Design the moving length between two joints of a toy robot finger. Each digit uses two, the second turned end for end, which makes 500,000 a year. Take the first joint as zero. There the part runs on into its neighbour through a strip 14 mm wide and 0.8 mm thick, and bends up to 70°. At 26 mm it does the same through a strip 10.4 mm wide and 0.8 mm thick, and bends up to 82°. Both strips have their outer skin 5.5 mm behind the finger's axis, are free over 5 mm, half of it on this part, and must straighten the finger again. The neighbours are round, 15 mm across. A 0.6 mm nylon line has to be guided 4.5 mm in front of the axis; it pulls with up to 20 N in a finger and 40 N in a thumb. Children use it indoors.

Both ends must bend far and spring back, so the link is TPU of 55 to 60 Shore D, injection moulded together with its neighbours. At 82° the narrow strip strains by 0.4 × 1.43 / 5 = 11%, against about 20% that the material should recover from.

Between the strips the link is a 15 mm tube with a 1.3 mm wall, pinched gradually into a flat back toward each end. The flanks lean by 35° and 41°, half of each bend, so they close face to face and act as stops. A band shuts the palm side, 7 mm long at its sides and 5 mm at the front, where the 82° notch trims it, with an 8 mm window in the back behind it. That lets two mould halves form the bore. Under the band hangs a sleeve with a passage 2.4 mm wide, and the taut line runs on a pad rounded to R1.2.

The weak point is a blocked thumb: the narrow strip may sway at π² × 180 × 0.444 / 5² = 32 N, below the 40 N asked. This needs a test.

The part in build123d (millimetres):

```python
"""Tube link. From a wide web to the narrow one. The second link is the same shape end for end.

The whole finger tube is modelled and this length is cut from it. z runs from the tube's root end, so the first joint
lies at z = 34.5 and the second at z = 60.5; y points toward the palm side."""

import functools
import math
from build123d import *

DRAFT = 1
SHUT_OFF = 3  # slope of faces at which one mould half slides past the other
LEAD_IN = 0.5
FINGER_SLOTS = [(3.5, 10), (17.5, 22.5)]  # z of two slots in the palm plate; over each stands a hoop that holds the tube's root
TUBE_R, BORE_R = 7.5, 6.2
ROOT_L, LINK_L = 34.5, 26
TIP_L = 11.5
HINGES = [ROOT_L + k * LINK_L for k in range(3)]
TUBE_L = HINGES[-1] + TIP_L
SHOULDER = 3.5  # the side walls end this far from the axis wherever the tube is open
BARB_H, BARB_W, BARB_LAND = 0.6, 3, 0.3  # one barb on each side of the root
BARB_Z = FINGER_SLOTS[0][0] + 0.3  # the foot of its 45 degree catch, just behind the lower hoop
HINGE_Y = -5.5  # the outer skin of the web, from which the notches' flanks are mitred
WEB_W = [14, 10.4, 14]
WEB_T, WEB_CAMBER = 0.8, 0.2
CREASE = 54  # degrees from the middle of the back at which the pinch's two creases run out
PINCH = [  # distance from the hinge; the shares by which the back has sunk and its creases have spread
    (0, 1, 1), (1.5, 0.78, 0.66), (3, 0.5, 0.4), (4.5, 0.26, 0.2), (6.5, 0.06, 0.04), (8.5, 0, 0),
]
NOTCHES = [(70, SHOULDER + 1), (82, TUBE_R + 1), (70, SHOULDER + 1)]  # the angle between its flanks, and how far they run out; the middle one trims the bands
NOTCH_Y, NOTCH_L, NOTCH_R = -4.6, 5, 1.5  # the round bottom of a notch
WINDOW_L = 8  # each window in the back lies behind a band on the palm side
WINDOW_GAP = (LINK_L - WINDOW_L) / 2
ROOT_BANDS = [(0, 9), (17.5, 24.5)]
LINK_BANDS = [(h + WINDOW_GAP, h + WINDOW_GAP + WINDOW_L) for h in HINGES[:2]]
TIP_BAND = (HINGES[-1] + 6.8, TUBE_L)
EAR_L = 1.8  # the side walls run on beyond the tip's band, as tenons for the cap that closes the fingertip
SLEEVE_Z = 13.7  # from the middle hinge
SLEEVES = [5, 21, HINGES[1] - SLEEVE_Z, HINGES[1] + SLEEVE_Z]  # a small loop under a square window in each band but the tip's
SLEEVE_W, SLEEVE_L, SLEEVE_T = 2.4, 2, 0.8
SLEEVE_Y, SLEEVE_CROWN = 4.4, 0.3  # the middle of its passage, and the rise of its rounded floor
GUIDE_Y, GUIDE_W, GUIDE_L, GUIDE_R = 4.8, 3.4, 4.6, 1.2  # the band is thickened and rounded there, for the taut line to run on
SLEEVE_FLOOR = SLEEVE_Y - SLEEVE_W / 2 + SLEEVE_CROWN


def tan(angle):
    return math.tan(math.radians(angle))


def drafted(sketch, y0, y1, angle=DRAFT):
    """An (x, z) outline raised from y0 to y1, narrowing toward y1."""
    foot = Plane.XZ.offset(-y0)
    with BuildPart() as block:
        extrude(foot * sketch, amount=y1 - y0, dir=(0, 1, 0))
        sides = block.faces() - block.faces().filter_by(Axis.Y)
        draft(sides, Plane((0, y0, 0), z_dir=(0, y1 - y0, 0)), angle)
    return block.part


def rectangle(x, z, w, h):
    with BuildSketch() as outline:
        with Locations((x, z)):
            Rectangle(w, h)
    return outline.sketch


def wedges(spans, y_at, y0, y1, angle, half=12):
    """Prisms across x that cover the given z spans at y_at, and narrow toward +y by angle."""
    with BuildPart() as prisms:
        with BuildSketch(Plane.YZ):
            for z0, z1 in spans:
                a, b = (y0 - y_at) * tan(angle), (y1 - y_at) * tan(angle)
                Polygon((y0, z0 + a), (y1, z0 + b), (y1, z1 - b), (y0, z1 - a), align=None)
        extrude(amount=half, both=True)
    return prisms.part


def arch(r, y, foot, z0, z1):
    """A bar along z: a half round of radius r about y, on legs that spread by the draft until they reach foot."""
    way = math.copysign(1, y - foot)
    spread = r + abs(y - foot) * tan(DRAFT)
    with BuildPart() as bar:
        with BuildSketch(Plane.XY.offset(z0)):
            with BuildLine():
                ThreePointArc((-r, y), (0, y + way * r), (r, y))
                Polyline((r, y), (spread, foot), (-spread, foot), (-r, y))
            make_face()
        extrude(amount=z1 - z0, dir=(0, 0, 1))
    return bar.part


def notches(half):
    """The three notches, open toward the palm side: round at the bottom, then mitred so that the flanks close face to face."""
    with BuildPart() as cuts:
        with BuildSketch(Plane.YZ) as vees:
            for h, (angle, top) in zip(HINGES, NOTCHES):
                mitre = tan(angle / 2)
                knee = (NOTCH_L / 2 + HINGE_Y * mitre - NOTCH_Y * tan(SHUT_OFF)) / (mitre - tan(SHUT_OFF))
                side = [(NOTCH_Y, NOTCH_L / 2), *((y, (y - HINGE_Y) * mitre) for y in (knee, top))]
                Polygon(*[(y, h - z) for y, z in side], *[(y, h + z) for y, z in reversed(side)], align=None)
            fillet(vees.vertices().group_by(Axis.X)[0], NOTCH_R)
        extrude(amount=half, both=True)
    return cuts.part


def pinched_section(web_w, sunk, spread, hollow):
    """The tube's outline near a hinge: a back that flattens between two creases. Hollow: its bore, opened toward the palm side."""
    angle = math.radians(CREASE)
    back = -TUBE_R + sunk * (HINGE_Y + TUBE_R)
    x = TUBE_R * math.sin(angle) * (1 - spread) + web_w / 2 * spread
    y = -TUBE_R * math.cos(angle) * (1 - sunk) + (HINGE_Y + WEB_CAMBER) * sunk
    r = BORE_R if hollow else TUBE_R
    if hollow:
        wall = (TUBE_R - BORE_R) * (1 - sunk) + WEB_T * sunk
        x, y, back = x * BORE_R / TUBE_R, y * (back + wall) / back, back + wall
    mouth = r + (TUBE_R + 1) * tan(DRAFT)
    with BuildSketch() as outline:
        with BuildLine():
            ThreePointArc((-x, y), (0, back), (x, y))
            for side in (-1, 1):
                TangentArc((side * r, 0), (side * x, y), tangent=(0, -1))
            if hollow:
                Polyline((r, 0), (mouth, TUBE_R + 1), (-mouth, TUBE_R + 1), (-r, 0))
            else:
                ThreePointArc((r, 0), (0, r), (-r, 0))
        make_face()
    return outline.face()


@functools.cache
def pinched_bar(hollow):
    """The tube's outside, or its bore opened toward the palm side: round, with a pinch lofted from each side of each hinge."""
    reach = PINCH[-1][0]
    ends = [0, *(h + way * reach for h in HINGES for way in (-1, 1)), TUBE_L]
    with BuildPart() as bar:
        for z0, z1 in zip(ends[::2], ends[1::2]):
            extrude(Pos(0, 0, z0) * pinched_section(0, 0, 0, hollow), amount=z1 - z0, dir=(0, 0, 1))
        for h, web_w in zip(HINGES, WEB_W):
            for way in (-1, 1):
                loft([Pos(0, 0, h + way * z) * pinched_section(web_w, sunk, spread, hollow) for z, sunk, spread in PINCH])
    return bar.part


def bands():
    """The stretches in which the tube is shut on the palm side and open to the back."""
    spans = [(-3, ROOT_BANDS[0][1]), ROOT_BANDS[1], *LINK_BANDS, (TIP_BAND[0], TUBE_L + 3)]
    return wedges(spans, -BORE_R, -TUBE_R - 2, TUBE_R + 2, SHUT_OFF)


def beyond_shoulder(way):
    """All that lies past the side walls' edges, on the palm side (1) or the back (-1)."""
    with BuildPart() as slab:
        with Locations((0, way * (SHOULDER + TUBE_R + 1) / 2, TUBE_L / 2)):
            Box(2 * TUBE_R + 4, TUBE_R + 1 - SHOULDER, TUBE_L + 2)
    return slab.part


@functools.cache
def tube_rooms():
    """The bore in two sets of stretches: behind each band it is open to the back, between the bands to the palm side."""
    with BuildPart() as back:
        add([arch(BORE_R, 0, -TUBE_R - 1, -1, TUBE_L + 1), beyond_shoulder(-1)])
        add(bands(), mode=Mode.INTERSECT)
    with BuildPart() as front:
        add([pinched_bar(True), beyond_shoulder(1)])
        add(bands(), mode=Mode.SUBTRACT)
    return back.part, front.part


def tube_ends():
    """A prism that gives both ends their slope, and the tip its two ears."""
    r, slope, lean = TUBE_R + 2, tan(SHUT_OFF), tan(DRAFT)
    with BuildPart() as prism:
        with BuildSketch(Plane.YZ):
            Polygon((0, 0), (r, r * slope), (r, TUBE_L - EAR_L - (r - SHOULDER) * slope), (SHOULDER, TUBE_L - EAR_L), (SHOULDER, TUBE_L - SHOULDER * slope),
                    (0, TUBE_L), (-r, TUBE_L - r * lean), (-r, r * lean), align=None)
        extrude(amount=r, both=True)
    return prism.part


def sleeve(z, grow):
    """A line sleeve under a band; not grown, its passage, with a crowned floor, and the square window over it."""
    with BuildPart() as strap:
        add(arch(SLEEVE_W / 2 + grow, SLEEVE_Y, TUBE_R + 1, z - SLEEVE_L, z + SLEEVE_L))
        add(wedges([(z - SLEEVE_L / 2, z + SLEEVE_L / 2)], BORE_R, 0, TUBE_R + 2, -SHUT_OFF), mode=Mode.INTERSECT)
        if not grow:
            with Locations((0, SLEEVE_FLOOR - SLEEVE_W / 2, z)):
                Cylinder(SLEEVE_W / 2, 2 * SLEEVE_W, rotation=(0, 90, 0), mode=Mode.SUBTRACT)
    return strap.part


def line_guide(z):
    """A low pad inside a band, rounded where the line leaves it."""
    foot = (TUBE_R + BORE_R) / 2
    with BuildPart() as pad:
        add(drafted(rectangle(0, z, GUIDE_W, GUIDE_L), foot, GUIDE_Y))
        fillet(pad.edges().filter_by(Axis.X).group_by(Axis.Y)[0], GUIDE_R)
    return pad.part


def barbs():
    """The root is open to the back, so its sides spring in while these two ramps pass the hoops."""
    crest = BARB_Z - BARB_H
    with BuildPart() as pair:
        with BuildSketch(Plane.XZ):
            Polygon((TUBE_R - LEAD_IN, 2 * LEAD_IN), (TUBE_R, 2 * LEAD_IN), (TUBE_R + BARB_H, crest - BARB_LAND), (TUBE_R + BARB_H, crest),
                    (TUBE_R, BARB_Z), (TUBE_R - LEAD_IN, BARB_Z), align=None)
        revolve(axis=Axis.Z)
        Box(3 * TUBE_R, BARB_W, 3 * BARB_Z, align=(Align.CENTER, Align.MIN, Align.CENTER), mode=Mode.INTERSECT)
    return pair.part


@functools.cache
def finger_tube():
    """The whole finger tube as it leaves the mould: straight, and in one piece."""
    with BuildPart() as tube:
        add(pinched_bar(False))
        chamfer(tube.edges().group_by(Axis.Z)[0], LEAD_IN)
        add(tube_ends(), mode=Mode.INTERSECT)
        for cut in (*tube_rooms(), notches(TUBE_R + 1)):
            add(cut, mode=Mode.SUBTRACT)
        add(barbs())
        inside = Cylinder(TUBE_R - LEAD_IN, 2 * TUBE_L, mode=Mode.PRIVATE)
        for z in SLEEVES:
            add([line_guide(z), sleeve(z, SLEEVE_T) & inside])
            add(sleeve(z, 0), mode=Mode.SUBTRACT)
    return tube.part


z0 = HINGES[0]
z1 = HINGES[1]

with BuildPart() as length:
    add(finger_tube())
    with Locations((0, 0, (z0 + z1) / 2)):
        Box(3 * TUBE_R, 3 * TUBE_R, z1 - z0, mode=Mode.INTERSECT)

result = length.part
```
